Two motors in a robot arm each drive through a keyed pinion, which must not creep off the shaft's end. Design the piece that retains it, the same for both; 600 are needed a year. The shafts are 22 and 19 mm in diameter, and each pinion stands 0.5 mm proud of its shaft. The larger bore's keyway is 6 mm wide and reaches 13.8 mm from the axis. An M6 button-head screw, 10.5 mm across the head, goes into the shaft's end and is secured with thread locker at about 2 kN. The teeth are straight, so they give no steady thrust. The smaller root circle is 43 mm across, and there are 9 mm beyond the pinion for this piece and the screw head. It runs in grease.

With straight teeth there is hardly any thrust, so a plain disc is enough. I cut it by laser from 3 mm S235, tumble it so that no burr drops into the grease, and zinc plate it.

The diameter is 30 mm. The keyway's corners reach √(13.8² + 3²) = 14.1 mm from the axis, so the disc just covers them and the key can't walk out either. It stays well inside the 43 mm root circle. The hole is 6.6 mm for the M6 screw.

The disc bridges the bore, because the pinion stands proud of the shaft. At 2 kN, half the load acts about 5.5 mm off the middle section: 1,000 × 5.5 / 35 mm³ = 157 MPa, below yield. Tightened to an M6 screw's full preload it would dish, so the light setting matters. With its 3.3 mm screw head it takes 6.3 of the 9 mm.

CAD program (CadQuery, mm):

```python
"""Pinion washer."""

import cadquery as cq

WASHER_D = 30
WASHER_T = 3
SCREW_CLEAR = 6.6


result = (
    cq.Workplane("XY")
    .circle(WASHER_D / 2)
    .circle(SCREW_CLEAR / 2)
    .extrude(WASHER_T)
)
```
